The wires to a robot's wrist, a bundle 8 mm across, pass through the hollow roll reducer. They must turn with the wrist as far as the rear of the forearm, come out sideways there and be tied. From that tie they coil loosely round this part.

Distances run back from the floor of the wrist's seat, which is 30 mm in diameter and 4 deep. The reducer's output face, which has a 26.8 mm hole, shuts it. A 2.5 mm dowel stands 3.5 mm out of its floor, 12.5 mm off the axis. Behind that face the reducer's hole narrows to 21 mm. A fixed bush with a 20 mm bore lies at 227 to 232 mm and a shield with a 22 mm hole at 255 to 257. The forearm's rear wall is at 310.

The roll is 350° each way at up to 343°/s. Allow 0.3 N m of twist from the coil and 5 N sideways at the rear end. Nothing may chafe the wires, and the bush gets no grease. 600 a year.

Acetal runs dry in the bush and is kind to wire, so I turn the part from thick-walled acetal tube. An outside of 19 mm clears the reducer's hole by 1 mm all round and the bush by 0.5. The 15 mm bore takes the 8 mm bundle easily. At 306 long it stops 4 mm short of the rear wall.

A 4 mm collar is shut into the wrist's seat, where the output face overlaps its rim by 1.5 mm, so no screws are needed. A 3 mm notch in it fits over the dowel. The coil's twist puts 0.3 / 0.0125 = 24 N there, under 3 MPa on the plastic.

The wires leave by a window of 34 × 10 mm that ends 20 mm from the rear. Behind it, a 5 mm cross hole leaves a 9 mm bridge at the tube's end, round which they are tied. The wires bend out over the window's edges, which would chafe them if left sharp, so I round these to 0.8 mm, inside and out. The 2 mm wall has room for both. The rear overhangs the bush by about 75 mm. Under 5 N it first takes up the play in the bush, which moves the rear end by 0.5 × 306 / 230 = 0.7 mm, and then bends 5 × 75² × 305 / (3 × 2,800 × 3,900) = 0.3 mm. The shield's 1.5 mm of clearance allows both together.

The part in CadQuery (millimetres):

```python
"""Guide tube."""

import cadquery as cq

GUIDE_TUBE_D = 19
GUIDE_TUBE_BORE = 15
GUIDE_TUBE_L = 306
GUIDE_COLLAR = 30
GUIDE_COLLAR_T = 4
WIRE_WINDOW, WIRE_WINDOW_END, TIE_BRIDGE, TIE_HOLE = (34, 10), 20, 9, 5  # where the wires leave it: length and width, and how far from its end; the bridge there to which they are tied, and the tie's hole
WINDOW_ROUND = 0.8  # radius of the window's edges, inside and out, over which the wires bend
COLLAR_PIN_R = 12.5
COLLAR_NOTCH = 3
EDGE = 0.6  # chamfer of the turned edges

WINDOW_Z, NOTCH_FLOOR = GUIDE_TUBE_L - WIRE_WINDOW_END - WIRE_WINDOW[0] / 2, COLLAR_PIN_R - COLLAR_NOTCH / 2 - 0.5

collar_r = (GUIDE_COLLAR - 0.1) / 2
tube_r = GUIDE_TUBE_D / 2
bore_r = GUIDE_TUBE_BORE / 2

# the turned piece; its seam lies to the side, clear of the window
piece = (
    cq.Workplane("YZ")
    .polyline([
        (collar_r - EDGE, 0),
        (collar_r, EDGE),
        (collar_r, GUIDE_COLLAR_T - EDGE),
        (collar_r - EDGE, GUIDE_COLLAR_T),
        (tube_r, GUIDE_COLLAR_T),
        (tube_r, GUIDE_TUBE_L - EDGE),
        (tube_r - EDGE, GUIDE_TUBE_L),
        (bore_r + EDGE, GUIDE_TUBE_L),
        (bore_r, GUIDE_TUBE_L - EDGE),
        (bore_r, EDGE),
        (bore_r + EDGE, 0),
    ])
    .close()
    .revolve(360, (0, 0, 0), (0, 1, 0))
)

# window for the wires
window = (
    cq.Workplane("YZ", origin=(GUIDE_TUBE_BORE / 4, 0, WINDOW_Z))
    .slot2D(*WIRE_WINDOW, angle=90)
    .extrude(GUIDE_TUBE_D / 2)
)

# notch for the dowel
notch = (
    cq.Workplane("YZ", origin=(NOTCH_FLOOR, 0, GUIDE_COLLAR_T / 2))
    .slot2D(GUIDE_COLLAR_T + COLLAR_NOTCH + 1, COLLAR_NOTCH, angle=90)
    .extrude(GUIDE_COLLAR / 2 - NOTCH_FLOOR)
)

# hole for the tie
tie_hole = (
    cq.Workplane("YZ", origin=(0, 0, GUIDE_TUBE_L - TIE_BRIDGE - TIE_HOLE / 2))
    .circle(TIE_HOLE / 2)
    .extrude(GUIDE_TUBE_D, both=True)
)

piece = piece.cut(window).cut(notch).cut(tie_hole)

result = (
    piece.edges()
    .filter(lambda e: abs(e.Center().z - WINDOW_Z) < WIRE_WINDOW[0] / 2 + 1)
    .filter(lambda e: e.Length() > WIRE_WINDOW[1] / 2)  # all but the short ones across the wall
    .fillet(WINDOW_ROUND)
)
```
